- A removable cover that makes a prosthetic right foot look like a bare foot and fills a size 24 shoe: 240 to 245 mm long, at most 100 mm wide, ankle height about 90 mm.
- Datum: x = 0 where the leg's axis meets the top of the shank, 163 mm up, positive to the heel; on a level floor the axis leans back 3.3°. z = 0 where the bare springs touch the floor.
- Forefoot spring with its sole: tip at x = -145, up to 78 mm wide, touching at x = -116.
- Heel spring: tip at x = 70, about 5 mm thick and up to 54 mm wide near its end, touching at x = 58.
- Both contacts must be raised equally, or the leg tilts.
- Two nuts, 24 mm across, hang under the springs near x = -67, y = ±19, down to z = 1.8.
- Their bolts' heads stand on 20 mm washers on top of the forefoot spring, near x = -72, up to z = 27.
- The shank leaves upward at x = 18 to 30, about 55 mm wide.
- It goes on toe first, by hand with a shoehorn, and must stay on in walking without tools or screws.
- Sweat, rain, -10 to 60 °C; 2,000 a year.

The cover has to stretch over the springs and then grip them, so it is a soft microcellular polyurethane foam with a closed skin. It foams at low pressure round a jointed last, and its softness lets it peel off despite the undercuts inside.

The sole is 5 mm thick under ball and heel alike, which keeps the leg's angle. The walls carry themselves without ribs: about 10 mm at the instep, 8 mm behind the heel and 7 mm at the sides. Where the springs' pocket cuts into them they are thinner: about 6 mm behind the heel spring's tip and only 4 mm beside the forefoot spring at its widest.

Inside, a pocket follows the springs' outline with 0.5 mm of play, and two dimples clear the nuts. A barb behind the heel reaches 6 mm over the spring's tip. Its upper side slopes at 30° to the vertical to lead the heel in, and its level underside holds it. How hard it holds must be tested. The rim is rounded to 2 mm, and toes and nails are formed in the skin.

CAD program (build123d, mm):

```python
"""Foot shell.

z = 0 is the shell's own tread, 5 below the place where the springs touch the floor.
The springs are drawn from their own floor contact, and seat lifts them into the shell.
The pyramid is the coupling on top of the shank; its axis is the leg's.
"""

import functools
import math
from bisect import bisect
from itertools import accumulate
from build123d import *

pad_t = 5  # rubber sole under the toes
ball_x = -116  # where the forefoot touches the floor
toe_r, toe_lift = 125, 14
toe_t, land_t, shank_t = 5, 7, 11
land_slope, land_length = 14.5, 48  # the flat on which the two springs are bolted together
instep_r, instep_slope = 105, 41  # upper face
arch_r, arch_slope = 165, 29  # lower face
shank_x, shank_top = 23, 163
heel_rise = 10  # on a shoe's heel of this height shank and pyramid stand upright; on a level floor they lean back
heel_t, runner_t, runner_lift = 7, 5, 16  # the heel thins from the flat to the runner on which it stands
heel_sole = (68, 17.5, 95)
nose_length = 5  # in front of the nuts the heel thins to the pads' thickness
main_plan = [(-76, 0), (-73, 14), (-64, 26), (-48, 35), (-16, 39), (24, 38), (70, 34), (125, 28), (170, 24), (220, 22)]
heel_plan = [(141, 0), (139, 13), (130, 23), (107, 27), (65, 32), (24, 37.5), (-18, 38.5)]
bolt_along, bolt_y = 16, 19
nut_d = 24
nut_flange, nut_rim, nut_crown_d = 3, 1.5, 12  # it thins from its crown to its rim, to clear the floor
collar_d = 43
shell_rows = [
    # instep x, z; back or sole x, z; inner side y, outer side y; widest at this share from the sole; fullness above, below; crest y, keel y
    (-32, 88, 73, 100, -36, 36, 0.54, 2.3, 2.6, -2, -2),
    (-32, 76, 71, 82, -36, 36, 0.53, 2.4, 2.8, -2, -2),
    (-32, 73, 73, 62, -38, 37, 0.52, 2.6, 3.4, -1, -3),
    (-40, 70, 75, 30, -43, 41, 0.50, 2.8, 4.4, -1, -5),
    (-48, 66, 82, -2, -41, 41, 0.49, 2.9, 4.4, -2, -2),
    (-55, 60, 48, -3, -41, 42, 0.48, 3.0, 4.8, -3, 0),
    (-61, 54, 8, 11, -42, 43, 0.47, 3.0, 3.6, -7, 8),
    (-70, 42, -36, 12, -45, 44, 0.45, 2.8, 3.5, -9, 11),
    (-84, 32, -77, -1, -44, 45, 0.44, 3.2, 4.4, -10, 5),
    (-105, 25, -105, -1, -44, 45, 0.45, 3.6, 4.8, -9, 1),
    (-128, 24, -128, -1, -41, 42, 0.44, 3.6, 5.0, -5, -1),
    (-150, 27, -150, 0, -39, 37, 0.45, 3.5, 4, -4, 0),
    (-165, 16, -165, 1, -39, 38, 0.47, 3.7, 4, -4, 0),
    (-165, 9, -165, 7, -36, 36, 0.47, 3.7, 4, -4, 0),
]
collar_line = [(-45, 75), (22, 85), (85, 89)]  # x, z; in front the rim stands up from the instep as a low lip
rim_r = 2
toe_line = [  # crowns and clefts in turn: y, how far it ends behind the big toe, share by which it is thinner
    (-44, 12, 0.1), (-26, 0, 0), (-12, 10, 0.3), (-4, 3, 0.05), (4, 10, 0.23), (11, 9, 0.09), (17, 14, 0.25), (23, 17, 0.18), (28, 25, 0.3), (33, 28, 0.26), (44, 43, 0.3),
]
toe_root_x, toe_z = -100, 9
sole_groove = 0.4  # the grooves are shallower underneath
nails = [(-155, -26, 14, 16), (-155, -4, 7, 9), (-151, 11, 6, 6), (-143, 23, 5, 5), (-132, 33, 5, 4)]  # x, y, length, width
nail_depth = 0.6
room_rows = [  # the same for the room inside, which leaves 10 at the instep, 8 behind the heel, 7 at the sides and 6 under the arch
    (-21, 90, 64, 102, -29, 29, 0.54, 2.4, 2.6, -2, -2),
    (-22, 76, 63, 84, -30, 30, 0.53, 2.5, 2.7, -2, -2),
    (-22, 65, 65, 62, -32, 32, 0.52, 2.8, 3.2, -1, -3),
    (-32, 61, 67, 30, -35, 34, 0.50, 3.1, 4.4, -1, -4),
    (-42, 57, 71, 11, -36, 35, 0.49, 3.2, 4.1, -2, -2),
    (-48, 52, 43, 10, -34, 35, 0.48, 3.3, 4.8, -3, 0),
    (-54, 47, 8, 16, -35, 36, 0.47, 3.3, 3.8, -6, 6),
    (-64, 38, -36, 19, -38, 37, 0.45, 3.2, 3.7, -8, 8),
    (-83, 28, -78, 5, -38, 38, 0.44, 3.6, 4.5, -8, 4),
    (-104, 18, -104, 8, -35, 35, 0.45, 3.6, 4.4, -5, 0),
    (-120, 14, -120, 8, -28, 28, 0.45, 3.6, 4.4, -2, 0),
]
sole_t = 5  # under the springs, alike at the ball and at the heel so that the heel rise holds in the shell
bed_play, bed_r = 0.5, 1.5  # round the springs in their bed
bed_wall_end, bed_wall_z = 75, 6  # the bed's sides follow the main spring this far behind the bolts, and fall to this height at the heel
barb_reach, barb_gap, barb_t, barb_ramp = 6, 1, 2, 30  # snaps over the heel spring's tip


def sin(degrees):
    return math.sin(math.radians(degrees))


def cos(degrees):
    return math.cos(math.radians(degrees))


def tan(degrees):
    return math.tan(math.radians(degrees))


def way(slope):
    """A direction in the side view."""
    return Vector(cos(slope), 0, sin(slope))


def bend(start, slope, radius, to_slope):
    """An arc in the side view that turns from one slope to another."""
    side = 90 if to_slope > slope else -90
    centre = start + way(slope + side) * radius
    return Edge.make_three_point_arc(start, *(centre - way(a + side) * radius for a in ((slope + to_slope) / 2, to_slope)))


along, across = way(land_slope), way(land_slope + 90)
toe_centre = Vector(ball_x, 0, pad_t + toe_r)
land = toe_centre - across * toe_r  # front end of the flat, on the main spring's lower face
toe_tip = toe_centre - way(90 - toe_lift) * toe_r


def heel_face(depth, height, arch_radius, drop, runner_radius):
    """One face of the heel spring: the flat at that depth under the joint, the arch, a straight fall, and the runner at that height over the floor."""
    flat = Edge.make_line(land - across * depth, land - across * depth + along * land_length)
    arch = bend(flat @ 1, land_slope, arch_radius, -drop)
    runner_z = height + runner_radius * (1 - cos(drop))
    fall = Edge.make_line(arch @ 1, arch @ 1 + way(-drop) * (((arch @ 1).Z - runner_z) / sin(drop)))
    return [flat, arch, fall, bend(fall @ 1, -drop, runner_radius, runner_lift)]


heel_lower = heel_face(heel_t, 0, *heel_sole)
runner_x = heel_lower[-1].arc_center.X  # where the heel touches the floor
lean = math.degrees(math.asin(heel_rise / (runner_x - ball_x)))
shank = Plane((0, 0, shank_top), way(-lean), way(90 - lean))  # lies on the shank's top; its z is the pyramid's axis


def rise(start, radius, slope, x):
    """One face of the main spring from the flat upward: the flat, a wide arc, the ankle bend and the shank, x behind the pyramid's axis."""
    flat = Edge.make_line(start, start + along * land_length)
    wide = bend(flat @ 1, land_slope, radius, slope)
    ankle = bend(wide @ 1, slope, (x - shank.to_local_coords(wide @ 1).X) / (1 - sin(slope + lean)), 90 - lean)
    return [flat, wide, ankle, Edge.make_line(ankle @ 1, shank.from_local_coords((x, 0, 0)))]


main_lower = [bend(toe_tip, -toe_lift, toe_r, land_slope), *rise(land, arch_r, arch_slope, shank_x + shank_t)]
main_upper = [Edge.make_tangent_arc(land + across * land_t, -along, toe_tip + way(90 - toe_lift) * toe_t), *rise(land + across * land_t, instep_r, instep_slope, shank_x)]


def share(face, s):
    """How far along a spring's lower face, from 0 to 1, lies the place s behind the heel bolts."""
    return (s + bolt_along + (face[0].length if face is main_lower else 0)) / sum(edge.length for edge in face)


def station(face, s):
    """The plane on a spring's lower face, s behind the heel bolts: x runs along the spring and z up through it."""
    path, run = Wire(face), share(face, s)
    inside = min(max(run, 0), 1)
    ahead = path % inside
    return Plane(path @ inside + ahead * (run - inside) * path.length, ahead, ahead.cross(Vector(0, 1, 0)))


def outline(plan):
    """A spring's outline as laid flat, from one side round its end to the other."""
    return Edge.make_spline([(s, -y) for s, y in plan[:0:-1]] + plan)


def thickness(lower, upper, s):
    return Wire(upper).distance_to(station(lower, s).origin)


def side_view(lower, upper):
    """The face between a spring's lower and upper side."""
    ends = [sorted((Wire(face) @ 0, Wire(face) @ 1), key=lambda p: p.X) for face in (lower, upper)]
    return Face(Wire([*lower, *upper, *(Edge.make_line(a, b) for a, b in zip(*ends))]))


def bolt_places(height):
    """The two heel bolts' axes, at that height over the joint between the springs."""
    return [Plane(land + along * bolt_along + across * height + Vector(0, y, 0), along, across).location for y in (-bolt_y, bolt_y)]


heel_tip = station(heel_lower, heel_plan[0][0])


def faired(rows, parts=3):
    """Close rows on the cubic B-spline that the given rows guide, from the first to the last."""
    guides = [[2 * a - b for a, b in zip(*rows[:2])], *rows, [2 * b - a for a, b in zip(*rows[-2:])]]
    weights = lambda t: ((1 - t) ** 3, 3 * t**3 - 6 * t**2 + 4, -3 * t**3 + 3 * t**2 + 3 * t + 1, t**3)
    return [[sum(w * v for w, v in zip(weights(j / parts), column)) / 6 for column in zip(*guides[k:k + 4])] for k in range(len(rows) - 1) for j in range(parts)] + [rows[-1]]


def with_toes(p):
    """Draws a point of the plain forefoot back to the line of the toes, and into the grooves between them."""
    run = max((toe_root_x - p.X) / (toe_root_x - shell_rows[-1][0]), 0)
    k = min(max(bisect([y for y, back, groove in toe_line], p.Y), 1), len(toe_line) - 1)
    crown, cleft = sorted(toe_line[k - 1:k + 1], key=lambda mark: mark[2])
    off = abs((p.Y - crown[0]) / (cleft[0] - crown[0]))
    part = (off**2 + off**6) / 2
    back, groove = (a + (b - a) * part for a, b in zip(crown[1:], cleft[1:]))
    return Vector(p.X + back * run**1.5, p.Y, toe_z + (p.Z - toe_z) * (1 - groove * run**2 * (2 - run) * (1 if p.Z > toe_z else sole_groove)))


def full_ellipse(full, count, stretch=2):
    """Evenly spaced points on a quarter of a unit ellipse that is filled out toward a square, and the rates at its two ends."""
    fine = [Vector(cos(a), stretch * sin(a)) * (cos(a) ** full + sin(a) ** full) ** (-1 / full) for a in (k / 4 for k in range(361))]
    run = [0, *accumulate((b - a).length for a, b in zip(fine, fine[1:]))]
    step = run[-1] / count
    spots = [(bisect(run, k * step) - 1, k * step) for k in range(count)]
    points = [fine[i] + (fine[i + 1] - fine[i]) * ((s - run[i]) / (run[i + 1] - run[i])) for i, s in spots] + [fine[-1]]
    return [(p.X, p.Y / stretch) for p in points], step / stretch, step


def quarters(row, count, form=Vector):
    """A section of the shell, in the plane through its instep point and its back or sole point."""
    top_x, top_z, sole_x, sole_z, y0, y1, mid, full_top, full_sole, crest, keel = row
    top, sole, edges = Vector(top_x, crest, top_z), Vector(sole_x, keel, sole_z), []
    middle = sole + (top - sole) * mid
    for apex, full, y in ((sole, full_sole, y1), (top, full_top, y1), (top, full_top, y0), (sole, full_sole, y0)):
        centre = Vector(middle.X, apex.Y, middle.Z)
        up, out = apex - centre, Vector(0, y - apex.Y, 0)
        unit, first, last = full_ellipse(full, count)
        points = [centre + up * u + out * v for u, v in unit]
        ways = [(form(p + d / 100) - form(p)) * 100 for p, d in ((points[0], out * first), (points[-1], -up * last))]
        edges.append(Edge.make_spline([form(p) for p in points], ways, parameters=list(range(count + 1)), scale=False))
    return edges


@functools.cache
def shell_skin():
    """The shell's outside, as one solid."""
    sections = [quarters(row, 36, with_toes) for row in faired(shell_rows)]
    first, last = sections[0], sections[-1]
    ends = [Face(Wire(first)), Face.make_surface_from_curves(*last[:2]), Face.make_surface_from_curves(*last[2:])]
    with BuildPart() as skin:
        add(Solid(Shell([*Shell.make_loft([Wire(edges) for edges in sections]).faces(), *ends])).fix())
    return skin.part


seat = Pos(0, 0, sole_t)  # the springs' place in the shell


def spring_bed():
    """The pocket that holds toes and heel to the springs' outline, in the springs' frame"""
    def beside(face, plan, s, height):
        rim = outline(plan)
        p = max(rim.find_intersection_points(Axis((s, 0, 0), (0, 1, 0))), key=lambda p: p.Y) if s != plan[0][0] else Vector(s, 0)
        out = rim.tangent_at(p).rotate(Axis.Z, -math.copysign(90, plan[0][0])) * bed_play
        return station(face, s).from_local_coords((out.X, p.Y + out.Y, height)).X, p.Y + out.Y

    side = [beside(main_lower, main_plan, s, -pad_t * (s < -bolt_along)) for s, y in main_plan if s < bed_wall_end] + [beside(heel_lower, heel_plan, s, 0) for s, y in heel_plan[3::-1]]
    floor = [station(main_lower, s).from_local_coords((0, 0, -pad_t)) for s in range(main_plan[0][0] - 4, -bolt_along - 10, 8)]
    floor += [station(heel_lower, s).from_local_coords((0, 0, -bed_play * (s < heel_plan[3][0]))) for s in range(nose_length - bolt_along, heel_plan[0][0] + 10, 10)]
    roof = [station(main_lower, s).from_local_coords((0, 0, thickness(main_lower, main_upper, s) + bed_play)) for s in range(main_plan[0][0], bed_wall_end, 20)]
    roof = [roof[0] - way(-toe_lift) * pad_t, *roof[1:], Vector(shank_x, 0, roof[-1].Z), Vector(floor[-1].X, 0, bed_wall_z)]
    with BuildPart() as bed:
        extrude(side_view([Edge.make_spline(floor)], [Edge.make_spline(roof)]), amount=50, both=True)
        with BuildSketch():
            with BuildLine():
                Spline(*side, *((x, -y) for x, y in side[-2:0:-1]), periodic=True)
            make_face()
        extrude(amount=100, both=True, mode=Mode.INTERSECT)
        fillet([e for e in bed.edges() if e.length > collar_d], bed_r)
    return bed.part


@functools.cache
def shell_last():
    """The room inside the shell, which the mould's last forms"""
    with BuildPart() as dimple:  # under each nut
        with BuildSketch(Plane.XZ):
            Polygon((0, -nut_flange), (nut_crown_d / 2, -nut_flange), (nut_d / 2 + bed_play, -nut_rim), (nut_d / 2 + nut_flange, nut_rim), (0, nut_rim), align=None)
        revolve(axis=Axis.Z)
    with BuildPart() as barb:  # level underneath; its upper side leads the heel in
        with BuildSketch(Plane.XZ):
            with Locations((heel_tip.origin.X - barb_reach, heel_tip.origin.Z + runner_t + barb_gap)):
                Polygon((0, 0), (15, 0), (15, barb_t + 15 / tan(barb_ramp)), (0, barb_t), align=None)
        extrude(amount=50, both=True)
    with BuildPart() as last:
        loft([Face(Wire(quarters(row, 9))) for row in faired(room_rows)])
        add(seat * spring_bed())
        add([seat * place * dimple.part for place in bolt_places(-heel_t - bed_play)])
        add(seat * barb.part, mode=Mode.SUBTRACT)
    return last.part


def above_collar():
    """All that lies above the collar's rim."""
    with BuildPart() as air:
        with BuildSketch(Plane.XZ):
            with BuildLine():
                rim = ThreePointArc(*collar_line)
                Polyline(rim @ 1, rim @ 1 + (0, 30), rim @ 0 + (0, 30), rim @ 0)
            make_face()
        extrude(amount=60, both=True)
    return air.part


@functools.cache
def shell_outside():
    """The skin with its toenails and its flat treads."""
    with BuildPart() as beds:
        with BuildSketch(Plane.XY.offset(toe_z + 2)):
            for x, y, length, width in nails:
                with Locations((x, y)):
                    RectangleRounded(length, width, 0.4 * min(length, width))
        extrude(amount=2 * toe_z)
        add(Pos(0, 0, -nail_depth) * shell_skin(), mode=Mode.SUBTRACT)
    with BuildPart() as outside:
        add(shell_skin())
        add(beds.part, mode=Mode.SUBTRACT)
        split(bisect_by=Plane.XY)
    return outside.part


with BuildPart() as shell:
    add(shell_outside())
    add([shell_last(), above_collar()], mode=Mode.SUBTRACT)
    fillet(shell.faces().filter_by(GeomType.CYLINDER).sort_by(SortBy.AREA)[-1].edges(), rim_r)

result = shell.part
```
